Flail blades on a mulcher's rotor hang on M10 bolts, and each bolt is held by two of these parts, one on each side of the blades. The rotor is a steel tube of 108 mm outside diameter that turns at 3,055 rpm. The bolt lies parallel to the rotor's axis at a radius of 74 mm, and the inner faces of the two parts are 10 mm apart. The next bolt along the tube is 46 mm away. Blades with their bolt pull outward with about 0.9 kN on each part. A blade that hits a stone folds back, and its tip otherwise sweeps a radius of 140 mm. With 32 on each rotor, 6,400 are needed a year.

The pull is small for steel, so what matters is a part that is cheap in thousands and easy to weld true. Flat 5 mm S235, cut by laser, gives that and welds well to the tube.

The foot is a 54 mm arc that sits on the tube without further fitting. It is about 42 mm wide, and the sides taper toward the bolt, so the weld is longer than the loaded section. The outer end stops at a radius of 89 mm, with 12 mm corners, well inside the blades' tips. That leaves 9.8 mm of steel outside the hole.

The hole is 10.4 mm for the M10 bolt. Beside it, the section is (32 - 10.4) × 5 = 108 mm², so 0.9 kN gives about 8 MPa. The reserve is for stone blows.

CAD program (CadQuery, mm):

```python
"""Rotor lug."""

import cadquery as cq

PIN_R = 74
ROTOR_D = 108
ROTOR_LUG_T = 5

lug = (
    cq.Workplane("XY")
    .polyline([(44, -22), (PIN_R + 15, -13), (PIN_R + 15, 13), (44, 22)])
    .close()
    .extrude(ROTOR_LUG_T)
    .edges("|Z and >X")
    .fillet(12)
)

rotor = cq.Workplane("XY").circle(ROTOR_D / 2).extrude(ROTOR_LUG_T)
pin_hole = cq.Workplane("XY").center(PIN_R, 0).circle(10.4 / 2).extrude(ROTOR_LUG_T)

result = lug.cut(rotor).cut(pin_hole)
```
